An actuator's motor stands on a cast spacer, and the joints on both sides of that spacer must keep out rain and jets (IP65) from -20 to +65 °C. I'd like one gasket that serves both.

Measure from the motor's axis. The faces are 38 mm round, and each joint must close to 0.46 mm, since the gears depend on it. One joint is crossed by a 13 mm boss, the other by a 9 mm spigot. Through both pass two M3 screws, 12.5 mm out at 90° and 270°, and a 6.6 mm electrical plug, 12 mm out at 225°. The inside of the gearbox is greased. With two in each actuator, we need 40,000 a year.

Making one gasket do both joints means sizing the middle hole for the larger part: 13.5 mm for the 13 mm boss. The smaller spigot passes it too.

The plug needs a 7.6 mm opening. As a separate hole it would leave a neck only 1.45 mm wide between it and the middle, which would tear and seals nothing, since both openings are on the dry side. I join them into one slot. That leaves 3.2 mm of sealing land outside the plug and 4.8 mm outside the 3.4 mm screw holes.

The sheet is gasket card, nitrile-bound cellulose fibre 0.5 mm thick, squeezed 8% to the required gap. It holds its thickness under the screws better than soft rubber. A steel-rule die cuts outline and holes together.

The part in CadQuery (millimetres):

```python
"""Motor gasket."""

from math import cos, radians, sin
import cadquery as cq

GASKET_T = 0.5
MOTOR_D = 38
MOTOR_BOSS_D = 13
MOTOR_SCREW_R = 12.5
MOTOR_SCREWS = [(0, MOTOR_SCREW_R), (0, -MOTOR_SCREW_R)]
MOTOR_SCREW_HOLE = 3.4
LEAD_WINDOW_R, LEAD_WINDOW_D = 12, 7.6
OUTLET_ANGLE = 225


def polar(radius, angle, centre=(0, 0)):
    return (centre[0] + radius * cos(radians(angle)), centre[1] + radius * sin(radians(angle)))


result = (
    cq.Workplane("XY")
    .circle(MOTOR_D / 2)
    .extrude(GASKET_T)
    .faces(">Z")
    .workplane(origin=(0, 0, 0))
    .hole(MOTOR_BOSS_D + 0.5)
    .pushPoints([polar(LEAD_WINDOW_R / 2, OUTLET_ANGLE)])
    .slot2D(LEAD_WINDOW_R + LEAD_WINDOW_D, LEAD_WINDOW_D, OUTLET_ANGLE)
    .cutThruAll()
    .pushPoints(MOTOR_SCREWS)
    .hole(MOTOR_SCREW_HOLE)
)
```
